On top of a robot's orange inner arm, this part hides and protects the sixteen M4 screws that hold the arm to its shoulder drive. Measured from the shoulder's axis, the arm has a round recess 102 mm across and 2 mm deep, with three M3 threads on a 30 mm circle at 45°, 165° and 285°; the screw heads lie on a 54 mm circle, 0.5 mm below the recess floor, and a 4 mm gauge hole at radius 48 mm must be covered too. Fitters take the part off to set the arm's zero, it is in plain view, and it carries nothing; we need 800 a year.

Nothing loads this cover and nothing stands up under it, so it can be a flat disc. It is laser cut from 2.5 mm 5052-H32 sheet, tumbled and painted orange like the arm.

The outside diameter is settled from both sides. The gauge hole's far edge is at radius 50 mm and the recess ends at 51, so 101 mm covers the hole by 0.5 mm and leaves 0.5 mm of gap round the rim.

The sheet stands 0.5 mm above the arm. It is thick enough to stay flat over the 35.5 mm that reach out beyond the fixing circle. Three 3.4 mm holes on the 30 mm circle fit over M3 studs with dome nuts, so the threads in the casting are not worn each time the cap comes off.

The model, in build123d:

```python
"""Shoulder cap."""

import math
from build123d import *

CLEAR = {2: 2.4, 2.5: 2.9, 3: 3.4, 4: 4.5, 5: 5.5, 6: 6.6}
CAP_D = 101
CAP_T = 2.5
CAP_PCD = 30
CAP_CLOCK = 45
UP = (Align.CENTER, Align.CENTER, Align.MIN)


def polar(radius, angle, centre=(0, 0)):
    return centre[0] + radius * math.cos(math.radians(angle)), centre[1] + radius * math.sin(math.radians(angle))


def bolt_circle(pcd, count, start=0, centre=(0, 0)):
    return [polar(pcd / 2, start + 360 * k / count, centre) for k in range(count)]


def at(points, z, turn=Rot()):
    return [Pos(x, y, z) * turn for x, y in points]


CAP_STUDS = bolt_circle(CAP_PCD, 3, CAP_CLOCK)

with BuildPart() as cap:
    Cylinder(CAP_D / 2, CAP_T, align=UP)
    with Locations(at(CAP_STUDS, CAP_T)):
        Hole(CLEAR[3] / 2)

result = cap.part
```
